In the skid of a light tower, a piece is needed that spans the gap between two lengthwise steel tubes and anchors what stands on the deck. The tubes' facing walls are 224.4 mm apart and 76.2 mm high; a 3.04 mm deck sheet lies flush on their tops and on this piece. Two M12 screws come down through the deck, 70 mm either side of the middle, and each can pull up with 3.3 kN when wind bends the mast. Along the skid there is room for 40 mm to each side of the screws' line. The skid stands outdoors all year. Each tower has four, so 2,400 are made a year.

This is a short beam with two threads in it, so I saw it from S235 flat bar, 50.8 x 19.05 mm, and weld its ends to the tubes. Each screw pulls 42 mm from a tube wall: 3,300 x 42.2 = 139 N·m. At a tapped hole the section is (50.8 - 12) x 19.05² / 6 = 2,350 mm³, which gives 59 MPa. A bar 10 mm thick would see about 215 MPa, too near the yield of 235.

The thickness also gives 19 mm of thread, 1.6 times the screw's diameter, so no nuts are needed under the skid, where nobody can hold them. The holes are tapped right through, so they drain. The bar is galvanised with the skid after welding, with its threads masked.

The part in OpenSCAD (millimetres):

```openscad
// Cross member.

$fn = 96;

SIDES = [-1, 1];
BASE_W = 580;
RUNNER_W = 177.8;
BETWEEN = BASE_W - 2 * RUNNER_W;
MEMBER_W = 50.8;
MEMBER_H = 19.05;
ANCHOR_Y = 70;
ANCHOR_D = 12;
eps = 0.01;

difference() {
    translate([-MEMBER_W / 2, -BETWEEN / 2, 0])
        cube([MEMBER_W, BETWEEN, MEMBER_H]);
    for (s = SIDES)
        translate([0, s * ANCHOR_Y, -eps])
            cylinder(d = ANCHOR_D, h = MEMBER_H + 2 * eps);
}
```
